A cook sets down a 15 kg tray of meat in front of a hot barrel-shaped chamber. Please design the shelf for it.

Two upright bracket plates carry it, each 8 mm thick, with 1,314 mm between their inner faces. Their level top edges are the height datum. They run forward 235 mm from the front faces of the cart's legs. The legs start at the brackets' outer faces.

At this height the barrel is 5 mm behind the legs' front faces, so the shelf mustn't reach behind those faces. Above it hangs a door handle 27 mm thick, its centre 61 mm over the bracket edges and 156 mm forward of the legs. Hands need room below the handle.

Keep within 320 mm forward and 1,400 mm long. The tray may stand anywhere. It lives outdoors; 40 a year.

Between the brackets' centres the span is 1,322 mm, and that decides the shape. A flat 3 mm steel sheet 280 mm deep would sag about 55 mm under 150 N in the middle. With its edges bent down to 36 mm, even one long lip alone cuts this to about 3 mm, at 77 MPa.

So it is one S235 sheet, laser cut, with four lips bent on a press brake at 4 mm inside radius. The lips also take away the sharp edges.

The shelf is 1,346 mm long and passes over both brackets, with its side lips outside them. The rear lip is only 1,300 mm long, so that it fits between the brackets with 7 mm at each end. The corners are notched, so the lips don't collide in bending.

The shelf is welded to both brackets: its front edge hangs 45 mm past their tips, and a cook leaning there could tip a loose one. Bare S235 rusts outdoors, so after welding it is oiled with linseed, and again whenever the oil wears off.

At 280 mm deep it reaches 110 mm past the handle. The top is flat and only 3 mm above the brackets, which leaves about 44 mm under the handle: enough for a hand, but a taller tray has to wait until the door is open.

The model, in CadQuery:

```python
"""Front shelf. The origin lies on top, in the middle."""

import cadquery as cq

THIN = 3
THIN_BEND_R = 4
SHELF_L = 1346
SHELF_W = 280
SHELF_LIP = 36
SHELF_RELIEF = 8
REAR_LIP_L = 1300  # between the brackets

side, edge = SHELF_L / 2, SHELF_W / 2

# top with the two end lips
shelf = (
    cq.Workplane("XZ")
    .polyline([
        (-side, -SHELF_LIP),
        (-side, 0),
        (side, 0),
        (side, -SHELF_LIP),
        (side - THIN, -SHELF_LIP),
        (side - THIN, -THIN),
        (-side + THIN, -THIN),
        (-side + THIN, -SHELF_LIP),
    ])
    .close()
    .extrude(edge - SHELF_RELIEF, both=True)
    .edges("|Y and (not >Z) and (not <Z)")
    .fillet(THIN_BEND_R)
    .edges("|Y and >Z")
    .fillet(THIN_BEND_R + THIN)
)

# front and rear lips
for direction, length in ((-1, SHELF_L - 2 * SHELF_RELIEF), (1, REAR_LIP_L)):
    outer, inner = direction * edge, direction * (edge - THIN)
    lip = (
        cq.Workplane("YZ")
        .polyline([
            (0, 0),
            (outer, 0),
            (outer, -SHELF_LIP),
            (inner, -SHELF_LIP),
            (inner, -THIN),
            (0, -THIN),
        ])
        .close()
        .extrude(length / 2, both=True)
        .edges(cq.selectors.NearestToPointSelector((0, inner, -THIN)))
        .fillet(THIN_BEND_R)
        .edges(cq.selectors.NearestToPointSelector((0, outer, 0)))
        .fillet(THIN_BEND_R + THIN)
    )
    shelf = shelf.union(lip)

result = shelf
```
